- Job: one half of a springy metal tyre for a rover wheel, which grips sand and gives over stones. No rubber, foam or air.
- Two face each other in a wheel; six wheels a rover, two rovers a year: 24.
- Datum: wheel axis and middle plane, in mm.
- The half is held flat at 27 from the middle plane. One of a pair is riveted to a disc by eight 2 mm rivets at radius 40.8; the other is welded to a ring between radii 37 and 44. One piece should serve both.
- A tread band, 29 wide and 62.2 in outer radius, links the two halves. They are spot-welded onto it.
- The wheel measures 130 across at its highest points.
- Load: 23 N on the heaviest wheel on level ground, 83 N at worst. Drive torque can put 38 N along the ground on a single gripping edge at its rated 2.5 N m, and 122 N at the 7.9 N m at which the motor stalls.

A metal tyre gives only if it is thin, and thin metal survives only if it is hard. So I take full-hard 301 foil, 0.3 mm thick.

It is laser-cut as a star: a flat ring with 32 strips, 7.5 mm wide. At their root they leave 1.55 mm slots with round ends. Each strip gets its upturned cleat first and is then rolled over a 12 mm shoulder, to end 0.2 mm short of the middle plane.

The cleat is 13.5 mm long and reaches the full 65 mm radius. With 38 N on its edge it sees 38 × 2.4/0.203 = 450 MPa, about half of yield. The motor's full stall would be too much for it: 122 × 2.4/0.203 = 1,440 MPa, half as much again as the yield of some 965 MPa, and the cleat would stay bent. So I have asked the designer of the motor board for a resistor of 47 ohms, 2 W, in series with each wheel motor. The motor itself has 12 V/0.35 A = 34 ohms, and a full battery leaves 15.1 V behind the bridge. A jammed motor then draws 15.1/81 = 0.186 A and stalls at 7.9 × 0.186/0.35 = 4.2 N m, which means 65 N and 770 MPa. On a flat battery, with 9.7 V, it still reaches 2.7 N m, just over the rated 2.5 N m. The price is speed: the wheels slow down under a heavy pull, and on a flat battery they only crawl.

A single strip is far weaker: half of 23 N, 20 mm from its root, already gives 11.5 × 20/0.113 = 2,000 MPa. The welds to the tread band are therefore essential, since they bring in the neighbouring strips. How well that works at 83 N needs a test.

CAD program (build123d, mm):

```python
"""Tyre side. A foil ring whose strips curl over the shoulder; each ends in an upturned cleat.

z = 0 is the ring's outer face; the wheel's middle plane is at z = -27.
"""

import math
from build123d import *

WHEEL_D = 130  # over the cleats
AXLE_Z = WHEEL_D / 2
FOIL = 0.3
TYRE_W = 54
TREAD_R = 62.5  # over the strips
SHOULDER_R = 12
STRIPS, STRIP_W, STRIP_ROOT_R = 32, 7.5, 46
STRIP_END = 0.2  # the strips stop short of the middle plane
CLEAT_L, CLEAT_BEND_R = 13.5, 4 * FOIL
CLEAT_Y = STRIP_W / 2 + CLEAT_BEND_R + 0.5
RIM_IN_R = 37
RIVETS, RIVET_R, RIVET_D = 8, 40.8, 2


def polar(length, angle):
    return Vector(length, 0, 0).rotate(Axis.Z, angle)


def flat(v):
    return (v.X, v.Y)


def outline(points, at=Plane.XY):
    """A face through these corners; a third number rounds a corner."""
    face = Face(Wire.make_polygon([Vector(p[0], p[1]) for p in points]))
    for p in points:
        if len(p) > 2:
            face = face.fillet_2d(p[2], [face.vertices().sort_by_distance((p[0], p[1], 0))[0]])
    return at * (face if face.normal_at().Z > 0 else -face)


def strip(points, t, r, at):
    """The section of a folded strip along this middle line, with bends of inside radius r."""
    line = [Vector(*p) for p in points]
    ways = [(b - a).normalized() for a, b in zip(line, line[1:])]
    edges = {1: [], -1: []}
    for p, before, after in zip(line, [ways[0], *ways], [*ways, ways[-1]]):
        across = (before + after).normalized().rotate(Axis.Z, 90)
        across *= t / 2 / across.dot(before.rotate(Axis.Z, 90))
        turn = before.cross(after).Z
        for side in edges:
            edges[side].append(flat(p + across * side) + ((r if turn * side > 0 else r + t,) if abs(turn) > 1e-6 else ()))
    return outline(edges[-1] + edges[1][::-1], at)


RIVET_HOLES = [flat(polar(RIVET_R, 360 / RIVETS * k)) for k in range(RIVETS)]
CLEAT_TIP = math.sqrt(AXLE_Z**2 - (CLEAT_Y + FOIL / 2) ** 2)
CLEAT_ANGLE = math.degrees(math.asin((CLEAT_Y + FOIL / 2) / AXLE_Z))

depth = TYRE_W / 2 - STRIP_END
with BuildPart() as one:
    extrude(strip([(STRIP_ROOT_R, -FOIL / 2), (TREAD_R - FOIL / 2, -FOIL / 2), (TREAD_R - FOIL / 2, -depth)], FOIL, SHOULDER_R, Plane.XZ), STRIP_W / 2, both=True)
    extrude(strip([(TREAD_R - FOIL / 2, 0), (TREAD_R - FOIL / 2, CLEAT_Y), (CLEAT_TIP, CLEAT_Y)], FOIL, CLEAT_BEND_R, Plane.XY.offset(-depth)), CLEAT_L)
with BuildPart() as side:
    with BuildSketch():
        with BuildLine():
            for k in range(STRIPS):
                here, there = 360 / STRIPS * k, 360 / STRIPS * (k + 1)
                a, b = (Vector(STRIP_ROOT_R, y).rotate(Axis.Z, here) for y in (-STRIP_W / 2, STRIP_W / 2))
                Line(a, b)
                TangentArc(b, Vector(STRIP_ROOT_R, -STRIP_W / 2).rotate(Axis.Z, there), tangent=polar(-1, here))  # round slot end
        make_face()
        Circle(RIM_IN_R, mode=Mode.SUBTRACT)
        with Locations(*[Vector(p).rotate(Axis.Z, CLEAT_ANGLE) for p in RIVET_HOLES]):
            Circle(RIVET_D / 2 + 0.05, mode=Mode.SUBTRACT)
    extrude(amount=FOIL, dir=(0, 0, -1))
    with PolarLocations(0, STRIPS):
        add(one.part)

result = side.part
```
